A parallel gripper closes on flat parts with two of these, each carrying a bonded rubber pad 20 × 60 mm and 1.5 mm thick, and pressing with 125 N. Measured from the plane where the jaws meet and from the lower of two jaw screws, the jaw's mounting face lies 14 mm out, its M5 screws are 12 mm apart and pass through 10 mm of jaw, the jaw ends 7 mm below the datum screw, and the pad's centre lies 66 mm below it; closed pads should be 1 mm apart, the actuator's underside is 33 mm above the screw, and a window 30 mm wide surrounds the upper end. Parts may be oily, and 2,000 are needed a year.

The finger is a straight bar in bending, so it is sawn from 20 × 12 mm flat bar in 6061, tapped and anodised.

The width is the pad's, and leaves 5 mm to each side of the window. The thickness follows from the gap: the jaw's face is 14 mm out, and a finger 12 mm thick puts its inner face at 2 mm. With 1.5 mm of pad, 0.5 mm stays on each side, 1 mm in all.

It is 117 mm long, from 21 mm above the lower screw to the pad's end 96 mm below it. The weakest section is at that screw's hole: 125 N × 66 mm on 360 mm³ gives 23 MPa, far below the alloy's yield. At the pad's centre it bends by about 0.04 mm.

Two M5 threads go right through, so the screws come from the jaw's side and find 10 mm of thread.

The part in build123d (millimetres):

```python
"""Finger. y = 0 is the plane where the jaws meet, and y runs toward the jaw's face; z runs up, and the lower jaw screw lies at z = -211."""

import math
from collections import namedtuple
from build123d import *

CENTRE = (0, 0)
LEAD = 0.5
PITCH = {3: 0.5, 4: 0.7, 5: 0.8, 6: 1, 8: 1.25, 10: 1.5, 12: 1.75, 16: 2, 20: 2.5}
TIP = math.tan(math.radians(20))
JIG_TIP = 0.3
WAYS = {"+X": (1, 0, 0), "-X": (-1, 0, 0), "+Y": (0, 1, 0), "-Y": (0, -1, 0), "+Z": (0, 0, 1), "-Z": (0, 0, -1)}
Flat = namedtuple("Flat", "way at size top floor turn", defaults=(0,))
Holes = namedtuple("Holes", "way points d top depth kind through sink pitch", defaults=("drill", True, None, None))
BackFace = namedtuple("BackFace", "way at d rim top floor")
Round = namedtuple("Round", "way at d top floor angles", defaults=((0, 360),))  # an outside diameter, or an arc of one
FLAT_R, ROUND_ROOM = 6, 20.2  # corners of a milled flat; the cutter's way beside a milled round


def point(way, at, level):
    return Vector({"X": (level, *at), "Y": (at[0], level, at[1]), "Z": (*at, level)}[way[-1]])


def spot(way, at=CENTRE, level=0, turn=0):
    """A place whose z points along way."""
    return Location(Plane(point(way, at, level), WAYS["+Y" if way[1] == "X" else "+X"], WAYS[way])) * Rot(0, 0, turn)


def polar(r, angle, at=CENTRE):
    return at[0] + r * math.cos(math.radians(angle)), at[1] + r * math.sin(math.radians(angle))


def corners(a, b, at=CENTRE):
    return [(at[0] + i * a, at[1] + k * b) for i, k in ((1, -1), (1, 1), (-1, 1), (-1, -1))]


def oblong(a, b, r, at=CENTRE):
    return [(*p, r) for p in corners(a / 2 - r, b / 2 - r, at)]


def tapped(way, points, d, top, depth, through=False, pitch=None):
    return Holes(way, points, d, top, depth, "tap", through, None, pitch or PITCH[d])


def drill_of(holes):
    """The drill's diameter, and how deep its full diameter goes."""
    if holes.kind == "tap":
        return round(holes.d - holes.pitch + 0.001, 1), holes.depth + (0.5 if holes.through else 2 * holes.pitch)
    if holes.kind in ("ream", "jig ream"):
        return round(holes.d - 0.2, 1), holes.depth + (holes.kind == "ream")
    return holes.d, holes.depth + 0.5 * holes.through


def revolved(profile, axis="Z", at=CENTRE, rounds=()):
    """A body of revolution from (diameter, level) corners; rounds: (corner's number, radius)."""
    spots = [point(axis, (at[0] + d / 2, at[1]), level) for d, level in profile]
    face = Face(Wire.make_polygon(spots))
    for k, r in rounds:
        face = face.fillet_2d(r, [face.vertices().sort_by_distance(spots[k])[0]])
    return Solid.revolve(face, 360, Axis(point(axis, at, 0), WAYS["+" + axis[-1]]))


def rod(d, start, end, axis="Z", at=CENTRE, bore=0):
    return revolved([(bore, start), (d, start), (d, end), (bore, end)], axis, at)


def hull(circles, axis="Z", level=0, less=0):
    """The outline round circles (a, b, radius), listed anticlockwise."""
    rings = [(a, b, r - less) for a, b, r in circles]
    pairs = list(zip(rings, rings[1:] + rings[:1]))
    leave = [math.degrees(math.atan2(q[1] - p[1], q[0] - p[0]) - math.acos((p[2] - q[2]) / math.dist(p[:2], q[:2]))) for p, q in pairs]

    def on(ring, angle):
        return point(axis, polar(ring[2], angle, ring[:2]), level)

    edges = []
    for k, (ring, following) in enumerate(pairs):
        middle = leave[k - 1] + (leave[k] - leave[k - 1]) % 360 / 2
        edges.append(Edge.make_three_point_arc(on(ring, leave[k - 1]), on(ring, middle), on(ring, leave[k])))
        edges.append(Edge.make_line(on(ring, leave[k]), on(following, leave[k])))
    return Wire(edges)


def plate(circles, start, end, axis="Z"):
    return Solid.extrude(Face(hull(circles, axis, start)), point(axis, CENTRE, end - start))


def removed(cut):
    """What a machined feature takes away."""
    if isinstance(cut, Holes):
        drill, deep = drill_of(cut)
        wide = cut.depth + 0.5 * cut.through
        profile = [(cut.sink[0], 2), (cut.sink[0], -cut.sink[1]), (cut.d, -cut.sink[1])] if cut.sink else [(cut.d, 2)]
        profile += [(cut.d, -wide), (drill, -wide), (drill, -deep), (0, -deep - (JIG_TIP if cut.kind in ("notch", "jig ream", "jig drill") else TIP) * drill)]
        hole = revolved([(0, 2), *dict.fromkeys(profile)])
        return [spot(cut.way, p, cut.top) * hole for p in cut.points]
    deep = abs(cut.top - cut.floor)
    if isinstance(cut, Flat):
        return [spot(cut.way, cut.at, cut.floor, cut.turn) * plate(oblong(*cut.size, FLAT_R), 0, deep + 1)]
    if isinstance(cut, BackFace):
        return [rod(cut.rim + 10, cut.top, cut.floor, cut.way, cut.at, cut.d)]
    if isinstance(cut, Round):
        way = Face(Wire.make_polygon([(cut.d / 2 + r, 0, z) for r, z in ((0, 0), (ROUND_ROOM, 0), (ROUND_ROOM, deep + 1), (0, deep + 1))]))
        return [spot(cut.way, cut.at, cut.floor, min(cut.angles)) * Solid.revolve(way, max(cut.angles) - min(cut.angles), Axis.Z)]
    mouth = [(cut.d + 2 * LEAD, deep + 1), (cut.d + 2 * LEAD, deep), (cut.d, deep - LEAD)] if cut.fit else [(cut.d, deep + 1)]
    return [spot(cut.way, cut.at, cut.floor) * revolved([(0, deep + 1), *mouth, (cut.d, 0), (0, 0)])]


def machine(cuts):
    for cut in cuts:
        add(removed(cut), mode=Mode.SUBTRACT, clean=False)


FINGER_TIP = -307
FINGER_W, FINGER_T, FINGER_TOP, FINGER_GAP, FINGER_SCREWS = 20, 12, -190, 2, [(0, -199), (0, -211)]
FINGER_CUTS = [tapped("+Y", FINGER_SCREWS, 5, FINGER_GAP + FINGER_T, FINGER_T, True)]

with BuildPart() as finger:
    with Locations((0, FINGER_GAP, FINGER_TIP)):
        Box(FINGER_W, FINGER_T, FINGER_TOP - FINGER_TIP, align=(Align.CENTER, Align.MIN, Align.MIN))
    machine(FINGER_CUTS)

result = finger.part
```
